Electric heaters screw into the side of a hot washing tank, and a thin sheet-steel box encloses their terminals. This part gives the box's removable cover a firm, flat seat. The cover is a 2.5 mm plate, 198 mm high, on a foam gasket that is squeezed from 3 to 2 mm. The box's end plates are 485 mm apart inside; just behind the gasket, a sloping eave leaves 4 mm free above the level of the cover's top edge.

From the cover's centre, these must come out through the opening: two heaters with 65 mm hexagons, 115 mm to either side and 29 mm down; a probe with a 24 mm hexagon, 195 mm toward the front and 41 mm up; and a 54 × 44 mm limiter, 15 mm toward the front and 36 mm up. The cover comes off for service with hand tools. It is near 80 °C and splashes occur. Yearly need: 150.

The thin box sheet can neither hold a thread nor keep a gasket flat, so the seat is a separate frame of 5 mm S235, laser-cut in one piece and welded into the box. It is drilled and tapped after welding, then painted.

The border is 20 mm wide and leaves an opening of 445 × 158 mm. The probe comes closest to its ends: its hexagon's corner reaches 209 mm from the centre, against 222.5 mm. The heaters' corners reach at most 67 mm down, against 79 mm.

Six M5 screws hold the cover, at the corners and the middles of the long sides. They are 232.5 mm apart along the frame, in the middle of its border. 5 mm of steel gives an M5 thread six full pitches, so no nuts are needed inside the box.

The frame fills the 485 mm between the end plates. Its top member reaches 4 mm higher than the cover, up behind the eave, where it can be welded to the box's top.

CAD program (CadQuery, mm):

```python
"""Heater box frame, lying on its inner face: y is up in the box, and the origin is behind the cover's centre."""

import cadquery as cq

HALF = 470  # from the tank's middle to the outside of its side wall
SKIN = 2.5  # sheet of the heater box
SEAM_Y = -30  # front end of the heater box
TANK_Z = 100
HEATER_BOX = [(585, TANK_Z), (585, 300), (555, 344), (HALF, 344)]
HEATER_BOX_Y = (SEAM_Y, 460)
HEATER_FRAME = (20, 5)

HEATER_COVER = (HEATER_BOX_Y[1] - HEATER_BOX_Y[0] - 2 * SKIN, HEATER_BOX[1][1] - TANK_Z - 2)  # flush between the ends, under the eave
HEATER_SCREWS = [(x * (HEATER_COVER[0] - HEATER_FRAME[0]) / 2, y * (HEATER_COVER[1] - HEATER_FRAME[0]) / 2) for x in (-1, 0, 1) for y in (-1, 1)]
thickness = HEATER_FRAME[1]
hole = 5
lap = 4

(length, height), width = HEATER_COVER, HEATER_FRAME[0]
window = (
    cq.Workplane("XY")
    .rect(length - 2 * width, height - 2 * width)
    .extrude(thickness)
    .edges("|Z")
    .fillet(6)
)
rim = (
    cq.Workplane("XY")
    .center(0, lap / 2)
    .rect(length, height + lap)
    .extrude(thickness)
    .cut(window)
    .faces(">Z")
    .workplane(origin=(0, 0, 0))
    .pushPoints(HEATER_SCREWS)
    .hole(hole)
)

result = rim
```
